The electrical box of an outdoor mower is a folded channel of 1.5 mm steel, open at its ends. This part closes one end and carries the cooling fan. Sizes are from the box's lower front corner.

- The channel is 236 mm high, 134 mm deep at the floor and 113 mm at the top, with a sloping rear. Its two front bends have an outer radius of 3 mm.
- The fan is 80 mm square and weighs under 100 g. Its centre lies 57 mm back and 123 mm up, with four M4 holes on a 71.5 mm square. It sits inside, and its blades turn 5.5 mm behind the sheet.
- Air must pass. Fingers must stay out of the blades.
- The end stays on for life, in rain and dust.
- 400 a year.

A fan of under 100 g puts almost no load on this end, so it is the same 1.5 mm DC01 as the channel, which makes the edge weld easy. It covers the channel's edges and follows its outline, with 3 mm radii at the two front corners.

A separate guard could share the fan's screws but is one more part to buy and fit, so I cut the grille into the sheet. It has 54 round holes of 6.5 mm: 12, 18 and 24 of them, evenly spaced on radii of 18.5, 27 and 35.5 mm round the fan's centre. At least 2 mm of steel stays between them. Together they open about 1,800 mm², roughly half the ring that the fan's blades sweep. The middle stays solid, since the fan's motor blocks it anyway.

The holes are round to keep fingertips out of the blades. Behind round holes of 6 to 8 mm ISO 13857 asks for 5 mm, and the blades turn 5.5 mm behind the sheet. Sixteen radial slots, widening from 3.2 to 7.2 mm, would open about 1,900 mm², hardly more. But behind slots 6 to 8 mm wide the standard asks for 20 mm, and the blades would be 14.5 mm too close.

Four 4.5 mm holes take the fan's screws. The laser cuts everything in one flat blank, which is welded on and powder coated with the frame.

The part in build123d (millimetres):

```python
"""Fan end. x runs to the rear and y upward, with the box's lower front corner at (345, 232); z = 0 is the outer face."""

import math
from build123d import *

CLEAR = {3: 3.4, 4: 4.5, 5: 5.5, 6: 6.6, 8: 9, 10: 11, 12: 13}  # clearance holes, ISO 273
SHEET_T = 1.5
BOX_FRONT = 345
BOX_Z = (232, 468)
BOX_DEPTH = 134
BOX_LEAN = 5
BOX_H = BOX_Z[1] - BOX_Z[0]
BOX_TOP_DEPTH = BOX_DEPTH - BOX_H * math.tan(math.radians(BOX_LEAN))
FAN_AT = (402, 355)
FAN_PITCH = 71.5
GRILLE_HOLE_D = 6.5  # round, so that 5 mm to the blades is enough, ISO 13857
GRILLE_RINGS = ((18.5, 12), (27, 18), (35.5, 24))  # radius, number of holes


def box_end_outline():
    with BuildSketch() as outline:
        Polygon((BOX_FRONT, BOX_Z[0]), (BOX_FRONT + BOX_DEPTH, BOX_Z[0]), (BOX_FRONT + BOX_TOP_DEPTH, BOX_Z[1]), (BOX_FRONT, BOX_Z[1]), align=None)
        fillet(outline.vertices().group_by(Axis.X)[0], 2 * SHEET_T)
    return outline.sketch


with BuildPart() as end:
    with BuildSketch():
        add(box_end_outline())
        with Locations(FAN_AT):
            for radius, count in GRILLE_RINGS:
                with PolarLocations(radius, count):
                    Circle(GRILLE_HOLE_D / 2, mode=Mode.SUBTRACT)
            with GridLocations(FAN_PITCH, FAN_PITCH, 2, 2):
                Circle(CLEAR[4] / 2, mode=Mode.SUBTRACT)
    extrude(amount=SHEET_T)

result = end.part
```
